At each end of a shredder's platform, two legs, a low tie and a top beam form an upright frame, which needs a diagonal member to keep it from leaning sideways. The tie's top is 180 mm above the floor and the beam's underside 1,110; both are 100 wide, and the legs' inner faces stand 1,850 apart. Take the full weight of a 500 kg load, 4.9 kN, as a push on one frame from either side. There is one such member to a frame and two frames to a machine, so 80 a year, for use under a roof in dust and wet waste.

One member has to resist a push from either side, so it must take compression as well as tension. A hollow section does both; a flat strap would need a partner on the other diagonal.

It is S235 tube, 100 wide and 80 deep with 5 mm walls, and the 100 matches the tie and the beam, so the faces are flush. It rises at 33 degrees. At that slope 4.9 kN sideways becomes 4.9 / cos 33 = 5.8 kN along the tube, or about 3.5 MPa on its 1,650 mm².

Both ends are mitred parallel, at 33 degrees to the tube's length, so that one lies flat on the tie and the other flat under the beam. Each cut face is 80 / sin 33 = 147 long, which gives the weld a good length. Along its underside the brace measures 930 / sin 33 = 1,708 mm, and it fits between the legs without touching them. It is painted with the welded platform.

The part in CadQuery (millimetres):

```python
"""End brace."""

from math import radians, sin, tan
import cadquery as cq

DECK_T = 10
DECK_Z = 1220
TUBE, TUBE_WALL, TUBE_R = 100, 5, 8
BRACE = 80  # depth of the 100 x 80 tube
FRAME_TOP = DECK_Z - DECK_T
BEAM_UNDER = FRAME_TOP - TUBE
TIE_TOP = 180
BRACE_RISE = BEAM_UNDER - TIE_TOP
END_BRACE_ANGLE = 33


def box_tube(length, depth=TUBE, start=0, end=0):
    """Hollow section along x, its underside on z = 0 from x = 0 to length. A mitre leans that end's top toward +x."""
    section = cq.Workplane("YZ", origin=(-2 * depth, 0, depth / 2))
    bore = (
        section.rect(TUBE - 2 * TUBE_WALL, depth - 2 * TUBE_WALL)
        .extrude(length + 4 * depth)
        .edges("|X")
        .fillet(TUBE_R - TUBE_WALL)
    )
    tube = (
        section.rect(TUBE, depth)
        .extrude(length + 4 * depth)
        .edges("|X")
        .fillet(TUBE_R)
        .cut(bore)
    )
    cuts = [(x + z * tan(radians(mitre)), z) for x, mitre, z in ((0, start, -1), (length, end, -1), (length, end, depth + 1), (0, start, depth + 1))]
    return tube.intersect(cq.Workplane("XZ").polyline(cuts).close().extrude(TUBE, both=True))


END_BRACE = BRACE_RISE / sin(radians(END_BRACE_ANGLE)), BRACE, END_BRACE_ANGLE - 90, END_BRACE_ANGLE - 90

result = box_tube(*END_BRACE)
```
